The rear cover of a rental robot is taken off at every service, by one person, straight to the rear. Heights are from the floor, x and y from the middle of the drive axle, in mm. It continues the front covers' outline from a seam at y = 50, which leans 1°: at 74 high the body is 214 to each side and 198 to the rear, at 343 it is 192 and 184. There the robot's waist begins, which stays on when the cover comes off. A skirt's spigot enters its foot by 3. A lidar slot, 195 to 229 high, must stay open to y = 105. Flat steel faces with M4 nuts wait at (±74, 183), 292 high, leaning 5°, and at (±116, 190), 146 high, leaning 1°. Switches, a drain coupling and a sonar lie between the upper pair and must stay in reach. The power board behind, 94 high, needs air. The cover takes bumps and wet wiping. 1,000 a year.

A double-curved cover that is wiped, bumped and removed often suits injection-moulded ABS at this volume, with 3 mm walls. It spans about 428 mm across, 148 mm deep and 268 mm high in one piece, so there is one thing to take off.

Four M4 screws from outside hold it. Behind each, the curved wall is filled to a flat pad that lies on the steel face, and a 10 mm spot face leaves 3 mm of plastic under the head. The holes are 5 mm, since positions stray in a moulding this wide.

A window of 124 x 64 mm bares switches, coupling and sonar. Fifteen slots of 46 x 4 mm, centred 130 mm up, give the power board air. The lidar slot cuts into both side walls as far as y = 105.

At the top the wall turns inward as a lip, which stiffens the long free edge. The mould needs slides for the rear openings and for each end of the lidar slot.

The model, in build123d:

```python
"""Rear shell. It slides off rearward, and lays fuses, boards and plugs open."""

import functools
import math
from build123d import *

UP = (Align.CENTER, Align.CENTER, Align.MIN)
SIDES = (1, -1)
FAR = 600  # beyond every cover
WALL = 3  # of the covers
INSIDE_R = WALL / 2  # where their walls meet inside
GAP = 0.5  # at seams and spigots
DRAFT = 1
COVER_HOLE = 5  # for M4 in the large mouldings, whose holes stray by 0.9 over 400
BODY_ROWS = [(74, 214, 201, 198), (119, 213, 200, 197), (164, 212, 199, 196), (209, 210, 196, 195), (254, 206, 188, 193), (299, 200, 174, 189), (343, 192, 156, 184)]
NECK_ROWS = [(343, 193, 157, 185), (440, 172, 116, 155)]
FRONT_R, REAR_R, SIDE_BULGE, END_BULGE = 66, 72, 10, 7
WAIST_Z = BODY_ROWS[-1][0]
SLOT_Z0 = 195
SLOT_Z1 = 229
SLOT_END = 105
SEAM_Y = 50
SWITCH_Z, SWITCH_WINDOW, SWITCH_LEAN = 292, (124, 64), 5  # in the rear shell
VENT_Z, VENT_SLOT, VENT_PITCH, VENT_ROWS = 130, (46, 4), (56, 10), 5
REAR_HIGH_X, REAR_LOW_X, REAR_LOW_Y, REAR_LOW_Z, REAR_PAD, REAR_SPOT = 74, 116, 190, 146, (30, 20), 10  # the rear shell's four screws
SHEET_T = 3
SWITCH_Y = 182


def row_at(rows, z):
    """The row at height z, on the straight line between its neighbours."""
    k = min(max(sum(row[0] <= z for row in rows) - 1, 0), len(rows) - 2)
    t = (z - rows[k][0]) / (rows[k + 1][0] - rows[k][0])
    return tuple(a + t * (b - a) for a, b in zip(rows[k], rows[k + 1]))


def plan(z, half, front, rear, inset=0):
    """The base's outline at height z: a rounded square with bulged sides."""
    half, front, rear = half - inset, front - inset, rear - inset
    x, y0, y1 = half - SIDE_BULGE, END_BULGE - front, rear - END_BULGE
    with BuildSketch(Plane.XY.offset(z)) as outline:
        with BuildLine():
            ThreePointArc((-x, y0), (0, -front), (x, y0))
            ThreePointArc((x, y0), (half, (y0 + y1) / 2), (x, y1))
            ThreePointArc((x, y1), (0, rear), (-x, y1))
            ThreePointArc((-x, y1), (-half, (y0 + y1) / 2), (-x, y0))
        make_face()
        corners = outline.vertices().group_by(Axis.Y)
        fillet(corners[0], FRONT_R - inset)
        fillet(outline.vertices().filter_by(lambda v: abs(abs(v.X) - x) < 0.01 and abs(v.Y - y1) < 0.01), REAR_R - inset)
    return outline.sketch


def band(rows, z0, z1, inset=0):
    """A straight-sided slice of a cover."""
    with BuildPart() as body:
        loft([plan(*row_at(rows, z), inset) for z in (z0, z1)])
    return body.part


def zone(z0, z1, y0=-FAR, y1=FAR):
    with BuildPart() as body:
        with Locations((0, (y0 + y1) / 2, z0)):
            Box(2 * FAR, y1 - y0, z1 - z0, align=UP)
    return body.part


def top_edges(body):
    return body.faces().sort_by(Axis.Z)[-1].edges()


def beside_seam(side):
    """All that lies before (-1) or behind (1) the upright seam, which leans by the draft."""
    with BuildPart() as body:
        with Locations(Location((0, SEAM_Y, SLOT_Z1), (DRAFT, 0, 0))):
            with Locations((0, side * (FAR + GAP) / 2, 0)):
                Box(2 * FAR, FAR, 2 * FAR)
    return body.part


@functools.cache
def skin(inset=0):
    """The body from skirt to waist."""
    with BuildPart() as body:
        loft([plan(*row, inset) for row in BODY_ROWS])
    return body.part


def upright(x, y, z, turn=0, lean=0):
    """A plane that faces the front, or is turned from there about the vertical, and leans back."""
    a = math.radians(turn)
    return Plane(Plane((x, y, z), x_dir=(math.cos(a), math.sin(a), 0), z_dir=(math.sin(a), -math.cos(a), 0)).location * Rot(-lean, 0, 0))


@functools.cache
def upper_room():
    """The shell's hollow, before the pads; it narrows under the top edge."""
    step = WAIST_Z - GAP - WALL
    with BuildPart() as room:
        add(skin(WALL))
        add(zone(0, step), mode=Mode.INTERSECT)
        fillet(top_edges(room), INSIDE_R)
        add(band(NECK_ROWS, step, WAIST_Z, 2 * WALL + 2))
    return room.part


SWITCH_SEAT = upright(0, SWITCH_Y, SWITCH_Z, 180, SWITCH_LEAN).offset(SHEET_T / 2)
REAR_SEATS = [*(Plane(SWITCH_SEAT.location * Pos(-side * REAR_HIGH_X, 0)) for side in SIDES), *(upright(side * REAR_LOW_X, REAR_LOW_Y, REAR_LOW_Z, 180, DRAFT) for side in SIDES)]


@functools.cache
def rear_room():
    """The rear shell's hollow: a flat pad behind each screw runs up the wall"""
    with BuildPart() as room:
        add(upper_room())
        for seat in REAR_SEATS:
            with BuildSketch(seat):
                with Locations((0, -REAR_PAD[1] / 2)):
                    Trapezoid(REAR_PAD[0], WAIST_Z - SWITCH_Z + REAR_PAD[1] / 2 if seat.origin.Z > SLOT_Z1 else FAR / 3, 90 + DRAFT, align=(Align.CENTER, Align.MIN))
            extrude(amount=3 * WALL, mode=Mode.SUBTRACT)
    return room.part


with BuildPart() as shell:
    add(skin())
    add(zone(0, WAIST_Z - GAP), mode=Mode.INTERSECT)
    add(rear_room(), mode=Mode.SUBTRACT)
    for seat in REAR_SEATS:
        with BuildSketch(seat.offset(WALL)):
            Circle(REAR_SPOT / 2)
        extrude(amount=2 * WALL, dir=(0, 1, 0), mode=Mode.SUBTRACT)
        with Locations(upright(*seat.offset(WALL / 2).origin)):
            Cylinder(COVER_HOLE / 2, 2 * WALL, mode=Mode.SUBTRACT)
    add(beside_seam(1), mode=Mode.INTERSECT)
    add(zone(SLOT_Z0, SLOT_Z1, y1=SLOT_END), mode=Mode.SUBTRACT)
    with BuildSketch(upright(0, SLOT_END, SWITCH_Z, 180)):  # window for power switch, rear sonar and drain, and vents
        RectangleRounded(*SWITCH_WINDOW, 12)
        with Locations((0, VENT_Z - SWITCH_Z)):
            with GridLocations(*VENT_PITCH, 3, VENT_ROWS):
                SlotOverall(*VENT_SLOT)
    extrude(amount=FAR / 4, mode=Mode.SUBTRACT)

result = shell.part
```
